- Carries the lower right corner of a wall mirror, as seen from the front, and keeps it from sliding sideways or tipping forward. The mirror is lowered in from above.
- Mirror: 37 mm deep, its back 8 mm from the wall. Its frame shows a front face only 7 mm wide; inside that is the light band, which should stay as free as possible. Between the mirror's side and the cradle there is 1.5 mm of play.
- Felt 1.5 mm thick lies under the mirror and in front of its side edge. The felt underneath ends 42.5 mm from the wall.
- Wall: solid masonry, screws 4.8 mm thick, 650 N working pull each. Drilled holes wander by a few millimetres, yet the cradle must end up plumb.
- Load: half of 12 kg, four times over, is 235 N.
- 300 a year, in a dry room.

One folded sheet can be wall plate, floor, cheek and front lips. The steel is 2 mm S355 in its cold-forming grade S355MC, which bends to an inside radius of 2 mm. It is laser cut, bent and powder coated.

The floor is 82 mm long, and 72 mm of it is joined to the plate. With the load at the felt's front edge, the bend sees 235 x 42.5 / 48 mm³ = 208 MPa, against a yield of 355 MPa.

The front lips stand 46.5 mm from the wall: 8 + 37 and the felt. With the mirror midway in its play, the cheek's return covers 6.5 mm of the frame's side, inside its 7 mm face; with the mirror pushed against the cheek it covers 8 mm, and so 1 mm of the light. The floor's lip is 15 mm high and does cover 4.5 mm of the light, which I accept for a safer hold.

Two level slots, 11 x 5.3 mm and 40 mm apart in height, let each screw sit 3.1 mm to either side, so the cradle can be set plumb. The corner is cut open where the bends would meet.

The part in CadQuery (millimetres):

```python
"""Right cradle."""

import cadquery as cq

DEPTH = 37
STEEL, CRADLE_RELIEF, SEAM = 2, 5, 0.4  # the cradles' corners stay open
PANEL_OUT = 8
LINER_T = 1.5
THROAT = PANEL_OUT + DEPTH + LINER_T  # from the wall to the lips; the felt is squeezed by the thickness of the coats
REACH = THROAT + STEEL
CRADLE_L, CRADLE_H, CRADLE_LIP, CRADLE_RETURN, LIP_R = 82, 70, 15, 10, 5
CRADLE_SCREWS = [(-45, 20), (-45, 60)]
WALL_HOLE = 5.3
WALL_SLOT = 11


def folded(plane, t, foot, height, lip):
    """The section of a sheet bent to an inside radius of its thickness t, with its back on the plane's y axis."""
    return (
        cq.Workplane(plane)
        .moveTo(foot, 0)
        .lineTo(2 * t, 0)
        .tangentArcPoint((0, 2 * t), relative=False)
        .lineTo(0, height - 2 * t)
        .tangentArcPoint((2 * t, height), relative=False)
        .lineTo(lip, height)
        .lineTo(lip, height - t)
        .lineTo(2 * t, height - t)
        .tangentArcPoint((t, height - 2 * t), relative=False)
        .lineTo(t, 2 * t)
        .tangentArcPoint((2 * t, t), relative=False)
        .lineTo(foot, t)
        .close()
    )


relief = CRADLE_RELIEF

# cheek with its return
cheek_plane = cq.Plane(origin=(0, STEEL + SEAM, 0), xDir=(-1, 0, 0), normal=(0, 1, 0))
cheek = (
    folded(cheek_plane, STEEL, relief, REACH, CRADLE_RETURN)
    .extrude(CRADLE_H - STEEL - SEAM)
    .cut(
        cq.Workplane("XY")
        .box(CRADLE_RETURN, CRADLE_LIP + SEAM, relief, centered=False)
        .translate((-CRADLE_RETURN, 0, REACH - relief))
    )
)

# wall plate
wall_plate = (
    cq.Workplane("XY")
    .box(CRADLE_L - relief, CRADLE_H - relief, STEEL, centered=False)
    .translate((-CRADLE_L, relief, 0))
    .edges("|Z and <X and >Y")
    .fillet(LIP_R)
)

# floor with its lip
floor = (
    folded("YZ", STEEL, relief, REACH, CRADLE_LIP)
    .extrude(-CRADLE_L)
    .edges("|Z and <X and >Y")
    .fillet(LIP_R)
)

# corner relief
corner = (
    cq.Workplane("XY")
    .box(2 * relief, relief, relief, centered=False)
    .translate((-2 * relief, 0, 0))
)

slots = (
    cq.Workplane("XY")
    .pushPoints(CRADLE_SCREWS)
    .slot2D(WALL_SLOT, WALL_HOLE)
    .extrude(STEEL)
)

result = cheek.union(wall_plate).union(floor).cut(corner).cut(slots)
```
